In a toy car's steering, this part takes the gearbox's output and pushes a tie bar sideways. It also carries the buffer that ends the travel. Datum: the output axis at the gearbox floor's underside; depths downward.

- Drive: a 3.8 mm square ending 3.55 mm down, and through it a knurled 2 mm shaft ending 8 mm down. Pushed home on the square, the part leaves 0.15 mm to the floor.
- Pin: a shoulder screw 15.5 mm from the axis, with a plain shoulder 2.5 × 3 mm and a thread 1.7 × 5 mm. The tie bar fills depths 2.75 to 4.75 mm, and the shoulder must seat 5.4 mm down.
- Buffer: rubber, 3 mm high, centred 7 mm from the axis at 176° from the pin, its top 0.5 mm down.
- Loads: 58 N mm stalled; 160 N mm, or 23 N on the buffer, at a stop.
- The base lies 16 mm down.

Torque goes through the square, so the press on the knurled shaft only has to hold the stack together. The hub is 7.6 mm across at its foot and leaves about 1.2 mm of acetal at the square's corners. Its pocket bottoms on the square, which sets the gap to the floor without any measuring.

The arm has to pass under the tie bar. It is 5 mm wide and 2 mm thick, and at stall sees 3.7 × 11.7 / 8.3 = 5 MPa beside the hub. A 4.4 mm boss at its end rises to the shoulder's seat and hangs below the arm, so the full 5 mm of thread has material.

Opposite, a stiff tail 4.5 mm high ends in an upright blade of 3.2 × 2 mm for the buffer. The blade's root sees 23 × 1.5 / 2.13 = 16 MPa at a stop. The weakest place is the tail beside the hub, which bends at 23 × 3.2 / 6.75 = 11 MPa and twists at 23 × 3.75 / 9.4 = 9 MPa: together √(11² + 3 × 9²) = 19 MPa, well within acetal. One moulding holds the angle between pin and buffer, which makes the two locks equal.

The part in OpenSCAD (millimetres):

```openscad
/* Lever, z up from the arm's underside, which lies 8 mm below the gearbox floor's underside. The arm lies along +x; its hub reaches up to the floor and takes the shaft's upward thrust. The tail's blade carries the buffer. */

$fn = 96;
eps = 0.01;

DRAFT = 0.5;
SLOPE = tan(1.2 * DRAFT);  // of the hub
LEAD_IN = 0.3;
ROOT_R = 0.5;  // inside corners of mouldings
SHAFT_L = 30;
GEAR_BORE = 1.94;
PLAY = 0.1;
FLOAT = 0.15;  // end play on each side of the gearbox floor
PLATE_T = 2;
SPACER_L = 10;
POST_L = 16;
LOWER_Z = POST_L;
UPPER_Z = LOWER_Z + PLATE_T + SPACER_L;
DECK_Z = UPPER_Z + PLATE_T;
JOURNAL_L = 2.2;
SQUARE = 3.8;
SQUARE_L = 3.5;
SQUARE_PLAY = 0.05;
GEAR_Z = LOWER_Z + PLATE_T + FLOAT;  // the output gear's hub stands here, measured up from the base
SHAFT_Z = (LOWER_Z + DECK_Z - SHAFT_L) / 2;
LEVER_R = 15.5;
LEVER_W = 5;
LEVER_HUB = 7.6;
LEVER_TIP = 4.4;
LEVER_T = 2;
LEVER_PILOT = 1.35;
LEVER_BOSS_UNDER = 3;  // from the arm's underside
LEVER_BOSS_OVER = 2.6;
LEVER_Z = SHAFT_Z;
LEVER_L = LOWER_Z - FLOAT - LEVER_Z;
SQUARE_Z = GEAR_Z - JOURNAL_L - SQUARE_L - LEVER_Z;  // the square bottoms here, which sets the end play
PIN_THREAD = 1.7;
TAIL_BEARING = 176;  // the bearing from the arm makes the locks equal
TAIL_R = 7;
TAIL_L = 9.2;
TAIL_W = 3;
TAIL_H = 4.5;
BLADE_L = 3.2;
BLADE_T = 2;
BUFFER_H = 3;

// Chamfers the mouth of a hole along z at a top face.
module lead_in(d, z, size) {
    translate([0, 0, z - size])
        cylinder(r1 = d / 2, r2 = d / 2 + size + eps, h = size + eps);
}

// Spans a block between four copies of a corner post of radius ROOT_R.
module block(l, w) {
    hull()
        for (x = [-1, 1], y = [-1, 1])
            translate([x * (l / 2 - ROOT_R), y * (w / 2 - ROOT_R), 0])
                children();
}

module arm() {
    linear_extrude(LEVER_T)
        hull()
            for (x = [0, LEVER_R])
                translate([x, 0])
                    circle(d = LEVER_W);
    translate([LEVER_R, 0, -LEVER_BOSS_UNDER])
        cylinder(d = LEVER_TIP, h = LEVER_BOSS_UNDER + LEVER_BOSS_OVER);
}

module hub() {
    cylinder(r1 = LEVER_HUB / 2, r2 = LEVER_HUB / 2 - LEVER_L * SLOPE, h = LEVER_L);
}

module tail() {
    blade_top = TAIL_H + BUFFER_H;
    rotate([0, 0, TAIL_BEARING]) {
        translate([TAIL_L / 2, 0, 0])
            block(TAIL_L, TAIL_W)
                cylinder(r1 = ROOT_R, r2 = ROOT_R - TAIL_H * tan(DRAFT), h = TAIL_H);
        // the blade, rooted in the tail
        translate([TAIL_R, 0, 0])
            block(BLADE_L, BLADE_T)
                rotate_extrude()
                    polygon([
                        [0, eps],
                        [ROOT_R, eps],
                        [ROOT_R, blade_top - LEAD_IN],
                        [ROOT_R - LEAD_IN, blade_top],
                        [0, blade_top]
                    ]);
    }
}

module shaft_hole() {
    translate([0, 0, SQUARE_Z])
        linear_extrude(LEVER_L)
            offset(r = ROOT_R)
                square(SQUARE + SQUARE_PLAY - 2 * ROOT_R, center = true);
    translate([0, 0, -eps])
        cylinder(d = GEAR_BORE, h = LEVER_L + 2 * eps);
    lead_in(GEAR_BORE, SQUARE_Z, 2 * PLAY);
}

module pin_hole() {
    translate([0, 0, -LEVER_BOSS_UNDER - eps])
        cylinder(d = LEVER_PILOT, h = LEVER_BOSS_UNDER + LEVER_BOSS_OVER + 2 * eps);
    lead_in(LEVER_PILOT, LEVER_BOSS_OVER, (PIN_THREAD - LEVER_PILOT) / 2);
}

difference() {
    union() {
        arm();
        hub();
        tail();
    }
    shaft_hole();
    translate([LEVER_R, 0, 0])
        pin_hole();
}
```
